Modules of a rubble robot may roll 10° either way against each other. Design the fixed half of that pivot. Distances run from the module's end wall toward the joint.

- End wall: 10 mm thick, with a 32 mm hole and four M4 threads on a 44 mm circle.
- Shaft: 19.97 mm. It runs in two dry bushes, 23 mm outside and 11.5 mm long, with 30 mm flanges, 1.5 mm thick.
- The turning hub's face stands at 44.
- A screw with an 8.5 mm head stands up from the shaft at 20. The head begins 14.5 mm from the axis and must limit the roll.
- A C-shaped spring, 20 mm wide with a 33.2 mm bore, lies round the housing, centred at 20. Its ends rest on 4 mm pins at 12 and 28.
- The shaft can bring a bending moment of 42 N m.

Six a year; grit is mostly kept out by a cloth cover.

Bushes last only if they are in line and far apart, so I use a long sleeve, turned from 7075 with its bore, flange and spigot cut together.

It runs from 42.5 mm ahead of the wall to 10 mm inside it. The front bush's flange then fills the gap to the hub. The bushes' centres are about 42 mm apart, so 42 N m puts about 1 kN on each, or some 4 MPa on the lining. With sharp ends to the bore, the fillet under each bush's flange would hold it off its face, where the front gap has no room to spare. So both ends have a chamfer of 1.5 mm at 45°. That leaves 8.5 mm of bore to grip each bush; reckoned on this length alone, the lining sees about 6 MPa.

A 54 mm flange, 5 mm thick, bolts to the wall, and the 31.95 mm spigot centres it. The body is 32 mm in diameter, so the spring has 0.6 mm of play all round. At the flange the body sees about 14 MPa.

The stop is a slot across the top, 13.8 mm long and 9.4 mm wide. The screw's head meets its end after about 10°. Two reamed holes beside the slot take the spring's pins, in line with the screw, so spring and stop share one zero.

The part in build123d (millimetres):

```python
"""Roll housing. z runs along the shaft toward the end wall, whose face on the joint's side is z = 82: a distance d from the wall is z = 82 - d. y points up."""

import math
from functools import cache
from build123d import *

FACE = 82
TUB_Y1 = 75
PITCH_OUT = 85
BULK_T, BULK_IN = 10, FACE - TUB_Y1
STOP_SLOT = 9.4
HUB_FRONT = 38
BUSH_OD = 23
BUSH_FLANGE = 1.5
BUSH_CHAMFER = 1.5  # at the bore's ends; clears the fillet under each bush's flange
HOUSING_D = 32
HOUSING_FLANGE = 54
HOUSING_T = 5
HOUSING_PCD = 44
HOUSING_Y0, HOUSING_Y1 = HUB_FRONT + BUSH_FLANGE, PITCH_OUT + BULK_IN
ROLL_STOP_Y = 62
ROLL_SLOT = 13.8
ANCHOR_PIN_Y = 8
CLEAR = {3: 3.4, 4: 4.5, 5: 5.5}
DOWEL = 4
PIN_PRESS = 0.02
DOWEL_SEAT = DOWEL - PIN_PRESS
LEAD = 0.4  # lead-in chamfers
CUT = Mode.SUBTRACT
UP = (Align.CENTER, Align.CENTER, Align.MIN)


def circle_of(d, count, first=0, centre=(0, 0)):
    angles = [math.radians(first + 360 * k / count) for k in range(count)]
    return [(centre[0] + d / 2 * math.cos(a), centre[1] + d / 2 * math.sin(a)) for a in angles]


def rod(d, z0, z1, at=((0, 0),), mode=Mode.ADD):
    with Locations(*[(x, y, min(z0, z1)) for x, y in at]):
        Cylinder(d / 2, abs(z1 - z0), align=UP, mode=mode)


def hole(d, z0, z1, at=((0, 0),)):
    rod(d, z0, z1, at, CUT)


def turned(profile):
    """A solid of revolution about z through (diameter, z) points."""
    with BuildPart() as part:
        with BuildSketch(Plane.XZ):
            with BuildLine():
                Polyline(*[(d / 2, z) for d, z in profile], close=True)
            make_face()
        revolve(axis=Axis.Z)
    return part.part


HOUSING_BOLTS = circle_of(HOUSING_PCD, 4, 45)
HOUSING_SEAT = HOUSING_Y1 - BULK_T
ANCHOR_PINS = [(ROLL_STOP_Y + s * ANCHOR_PIN_Y, 0) for s in (-1, 1)]
HOUSING_OUTSIDE = [(HOUSING_D - 1, HOUSING_Y0), (HOUSING_D, HOUSING_Y0 + 0.5), (HOUSING_D, HOUSING_SEAT - HOUSING_T), (HOUSING_FLANGE, HOUSING_SEAT - HOUSING_T), (HOUSING_FLANGE, HOUSING_SEAT),
                   (HOUSING_D - 0.05, HOUSING_SEAT), (HOUSING_D - 0.05, HOUSING_Y1 - LEAD), (HOUSING_D - 0.05 - 2 * LEAD, HOUSING_Y1)]


@cache
def make_roll_housing():
    with BuildPart() as part:
        add(turned([(BUSH_OD, HOUSING_Y0 + BUSH_CHAMFER), (BUSH_OD + 2 * BUSH_CHAMFER, HOUSING_Y0), *HOUSING_OUTSIDE,
                    (BUSH_OD + 2 * BUSH_CHAMFER, HOUSING_Y1), (BUSH_OD, HOUSING_Y1 - BUSH_CHAMFER)]))
        hole(CLEAR[4], HOUSING_SEAT - HOUSING_T, HOUSING_SEAT, HOUSING_BOLTS)
        with BuildSketch(Plane.ZX):
            with Locations((ROLL_STOP_Y, 0)):
                SlotOverall(ROLL_SLOT, STOP_SLOT, rotation=90)
        extrude(amount=HOUSING_D, mode=CUT)
        with Locations(Plane.ZX):
            hole(DOWEL_SEAT, 0, HOUSING_D, ANCHOR_PINS)
    return part.part


result = make_roll_housing()
```
